- Last ring on a stack of stators in a vacuum pump. It clamps the top stator and passes on the push of an O-ring that holds the whole stack down.
- Datum: upper face of the top stator's rim; the rim is 0.5 mm thick and 110.8 mm across.
- Under the rim lies another ring, with a neck 110.94 mm across and 1 mm long that must centre this one.
- Aluminium housing: bore 116 mm up to a shoulder at 10.6 mm, then bore 109 mm.
- O-ring 108 × 3 mm against that shoulder. The stack's length may stray by 0.45 mm.
- A rotor disc 104 mm across turns inside, from 4.25 to 9.25 mm.
- Vacuum, up to 80 °C.
- 600 a year.

The O-ring serves as a spring here, so the ring's length sets its squeeze. A step at 8.3 mm leaves 2.3 mm below the shoulder for the 3 mm cord: 0.7 mm of squeeze, which still leaves 0.25 mm when the stack is 0.45 mm short.

Above the step a neck 108.4 mm across carries the O-ring. It runs 0.4 mm past the shoulder into the 109 mm bore, so the cord cannot creep inward.

At the other end a skirt 1.3 mm long and 111 mm inside closes round the stator's rim and reaches 0.8 mm over the neck below. The outside is 115.94 mm, a slip fit in the housing, and the 106 mm bore leaves 1 mm round the rotor. Every surface is round, so it is simply turned from 6061-T6, like the housing an aluminium.

CAD program (OpenSCAD, mm):

```openscad
// Top spacer.

$fn = 360;

STACK_D = 116;
STACK_STOP_X = 164.6;
GLAND_DEEP = 2.3;
GLAND_W = 3.8;
SLIP = 0.06;
// Stages: [rotor_h, stator_h]
STEEP = [5, 4];
FLAT = [3, 2.5];
BLADE_GAP = 0.75;
STATOR_T = 0.5;
SPACER_BORE = 106;
REGISTER_D = 111;
SKIRT_L = 1.3;
CHAMFER = 0.2;

function pitch(stage) = stage[0] + stage[1] + 2 * BLADE_GAP;

HIGH_GROUP_X = 129;
LAST_STAGE_X = HIGH_GROUP_X + 2 * pitch(FLAT) + pitch(STEEP);

// The skirt closes round a stator's rim and centres on the ring below.
module spacer(length, neck_d, neck_l, skirt = SKIRT_L) {
    outer_r = (STACK_D - SLIP) / 2;
    neck_r = neck_d / 2;
    register_r = REGISTER_D / 2;
    bore_r = SPACER_BORE / 2;

    rotate_extrude()
        polygon([
            [outer_r, -skirt],
            [outer_r, length - neck_l],
            [neck_r, length - neck_l],
            [neck_r, length - CHAMFER],
            [neck_r - CHAMFER, length],
            [bore_r, length],
            [bore_r, 0],
            [register_r, 0],
            [register_r, -skirt + CHAMFER],
            [register_r + CHAMFER, -skirt]
        ]);
}

TOP_SPACER_L = STACK_STOP_X + 0.4 - LAST_STAGE_X - STATOR_T;  // its neck carries the O-ring that presses the stack, and passes the housing's shoulder

spacer(TOP_SPACER_L, neck_d = STACK_D - 2 * GLAND_W, neck_l = GLAND_DEEP + 0.4);
```
